The track frame of a robot slides lengthwise in an open pocket at the end of its arm. This part closes the pocket and is the fourth wall of the guide.

- Arm: 48 mm wide, pocket 30.3 mm wide along its middle.
- From the arm's end inward: six M4 threads at 6, 25 and 44 mm, ±19 mm from the centreline. A window from 52 mm inward shows the spring and stays open.
- A bearing strip, 41 × 28 × 1 mm, is glued to the inner face.
- When the laden robot turns on the spot on flat tracks, the frame levers outward with about 2.5 kN at full grip, spread over the outer half of the pocket, and twists about its length with about 60 N m.
- It comes off to renew the strips. Mud, stones.
- 160 a year.

A flat plate does this job, laser-cut from 6061-T6, tumbled and anodised. It is 6 mm thick.

Thickness is settled by bending between the two rows of screws, 38 mm apart. The strip spreads 2.5 kN over 28 mm, so the moment is 2,500 × (38 / 4 − 28 / 8) = 15 N m if the plate hinges at the screws. Shared by the whole 50 mm length, that is 200 MPa in 3 mm, against a yield of about 275; at 2 mm it would be 450. But the push falls on the outer half, which alone would see 400, and the twist presses harder on one edge of the strip, so 3 mm is too thin for a turn at full grip. In 6 mm the outer half sees 15,000 / (25 × 6² / 6) = 100 MPa. The twist, taken by pressures centred 19 mm apart, puts 60 / 0.019 = 3,200 N on one side of the strip, 9.5 mm from the screws. That adds at most 3,200 × 9.5 × 28.5 / 38 = 23 N m over the whole length, or 76 MPa. Together they make 176. In 5 mm they would make about 253, which is under the usual yield but over the 240 that is guaranteed for this sheet. A turn at full grip is still to be tested.

The plate is 50 × 48 mm: as wide as the arm, flush with its end, and 2 mm short of the spring's window. Six 4.5 mm holes put screws close to the pocket's edges on both sides, two of them near the mouth where the frame pushes hardest. The arm's designer is asked for M4 × 12 screws in place of M4 × 10, so that 6 mm of each holds in the arm. The inner face stays plain for the glued strip.

The part in build123d (millimetres):

```python
"""Slide cover. x runs along the arm from its pivot to its end at 216; z = 0 is the inner face."""

import math
from collections import defaultdict, namedtuple
from build123d import *

ARM_W = 48
ARM_END = 216
COVER_X = 191
COVER_SCREW_PITCH = 19
COVER_T = 6  # bears the frame's push and twist in a turn at full grip
CLEAR = {3: 3.4, 4: 4.5, 5: 5.5, 6: 6.6, 8: 9}
DRILL_POINT = 118
X, Y, Z = Vector(1, 0, 0), Vector(0, 1, 0), Vector(0, 0, 1)
Bore = namedtuple("Bore", "place d depth blind pitch sink ream flat", defaults=(False, 0, 0, False, False))


def facing(point, normal):
    return Plane(origin=point, z_dir=normal).location


def on(z, points, normal=Z):
    return [facing((x, y, z), normal) for x, y in points]


def drilled(d, depth, places, **kind):
    return [Bore(p, d, depth, **kind) for p in places]


def core_of(hole):
    """Diameter and depth of the drill that starts a hole."""
    if not hole.pitch:
        return hole.d, hole.depth
    return round(hole.d - hole.pitch + 0.01, 1), hole.depth + 2.5 * hole.pitch * hole.blind


def drill(holes):
    """Cuts a hole table into the part that is being built."""
    kinds = defaultdict(list)
    for hole in holes:
        kinds[hole._replace(place=None)].append(hole.place)
    for hole, places in kinds.items():
        (core, depth), r = core_of(hole), hole.d / 2
        mouth = [(hole.sink / 2, 0), (r, r - hole.sink / 2)] if hole.sink else [(r, 0)]
        run_out = [(core / 2, -hole.depth), (core / 2, -depth)] if depth > hole.depth else []
        point = core / 2 / math.tan(math.radians(DRILL_POINT / 2)) * (hole.blind and not hole.flat)
        with BuildPart(mode=Mode.PRIVATE) as tool:
            turned([(0, 0), *mouth, (r, -hole.depth), *run_out, (0, -depth - point)])
        with Locations(*places):
            add(tool.part, mode=Mode.SUBTRACT)


def broken(profile):
    """A profile's points; a third number is the chamfer at that corner."""
    points = []
    for k, (r, z, *size) in enumerate(profile):
        if not size:
            points.append((r, z))
            continue
        for other in (profile[k - 1], profile[(k + 1) % len(profile)]):
            share = size[0] / math.dist((r, z), other[:2])
            points.append((r + (other[0] - r) * share, z + (other[1] - z) * share))
    return points


def turned(profile, mode=Mode.ADD, at=(0, 0)):
    """Revolves a profile of (radius, z) about an upright axis."""
    with BuildSketch(Plane(origin=(*at, 0), x_dir=X, z_dir=-Y), mode=Mode.PRIVATE) as section:
        Polygon(*broken(profile), align=None)
    revolve(section.sketch, Axis((*at, 0), Z), mode=mode)


COVER_SCREWS = [(COVER_X + k * COVER_SCREW_PITCH, s * COVER_SCREW_PITCH) for k in (-1, 0, 1) for s in (-1, 1)]
SLIDE_COVER_HOLES = drilled(CLEAR[4], COVER_T, on(COVER_T, COVER_SCREWS))
holes = SLIDE_COVER_HOLES

with BuildPart() as cover:
    with BuildSketch(), Locations((COVER_X, 0)):
        RectangleRounded(2 * (ARM_END - COVER_X), ARM_W, 3)
    extrude(amount=COVER_T)
    drill(holes)

result = cover.part
```
